Under a robot's base a wire bundle 22 mm thick must be tied exactly on the turning axis, so that it twists above the tie and stays still below it. The bracket stands on a 2 mm floor plate with two 4.5 mm holes 18 mm apart, its screws come from below, and from the middle between those holes the axis lies 30 mm forward and 11 mm to the side, with the tie wanted 60 to 65 mm above the plate and free height up to 130 mm. It is dry there, the pull is at most the harness's weight, 30 N, and we build 600 robots a year.

A bent strip is enough: 4 mm S235, laser cut, folded once, tapped and zinc plated. The screws come from below, so the foot itself has two M4 threads, nearly six turns each, and needs no nuts.

The upright's outer face stands 19 mm from the holes, which puts a bundle of 11 mm radius on the axis at 30 mm. The tie passes through a window of 12 × 16 mm, 63 mm up. The bracket is 32 mm wide, so a strip 10 mm wide remains beside the window, and its middle is 11 mm off centre, right behind the bundle. The tie goes round that strip and can't wander sideways. Up and down the window leaves a 4.8 mm tie 5.6 mm each way, so it must be set at mid-height and drawn tight: at 100 N it presses on the strip's front and back with some 180 N each, which at a friction of 0.2 holds about 72 N against the harness's 30 N.

A sideways pull of 30 N at 63 mm on a section of 32 × 4 mm gives 30 × 63 / 85 = 22 MPa, far below yield. The bend has an inside radius of 4 mm, and the top corners are rounded. That alone wouldn't spare the wires: 15 mm above the tie the bundle twists against the top edge of the outer face, and the tie itself bears on the strip's edges. Left sharp from the laser, these would chafe the insulation and nick the tie. So the edges of the upright and of its window are rounded to 0.5 mm on both faces, before plating.

The model, in CadQuery:

```python
"""Base bracket."""

import cadquery as cq

BRACKET_T, BRACKET_WIDTH, BRACKET_FOOT, BRACKET_BACK = 4, 32, 19, 7
BRACKET_POINTS = [(0, 9), (0, -9)]
BRACKET_THREAD = 4
BRACKET_WINDOW = (12, 16)
BRACKET_EDGE = 0.5  # radius on the edges that the wires and the tie meet
HEIGHT, WINDOW_HEIGHT = 78, 63

t, inner = BRACKET_T, BRACKET_FOOT - BRACKET_T

# foot, bend and upright
part = (
    cq.Workplane("XZ")
    .moveTo(-BRACKET_BACK, 0)
    .lineTo(BRACKET_FOOT - 2 * t, 0)
    .tangentArcPoint((2 * t, 2 * t))
    .lineTo(BRACKET_FOOT, HEIGHT)
    .lineTo(inner, HEIGHT)
    .lineTo(inner, 2 * t)
    .tangentArcPoint((-t, -t))
    .lineTo(-BRACKET_BACK, t)
    .close()
    .extrude(BRACKET_WIDTH / 2, both=True)
    .edges("|X and >Z")
    .fillet(4)
)

# a cable tie goes through the window
window = (
    cq.Workplane("YZ", origin=(inner, 0, WINDOW_HEIGHT))
    .rect(*BRACKET_WINDOW)
    .extrude(t)
    .edges("|X")
    .fillet(3)
)
part = part.cut(window)

# round the upright and its window on both faces; the radius runs on round the bend and along the foot's sides
part = (
    part.edges()
    .filter(lambda e: e.Center().z > 3 * t and abs(e.Center().x - inner - t / 2) > 1)
    .fillet(BRACKET_EDGE)
)

threads = cq.Workplane("XY").pushPoints(BRACKET_POINTS).circle(BRACKET_THREAD / 2).extrude(t)
result = part.cut(threads)
```
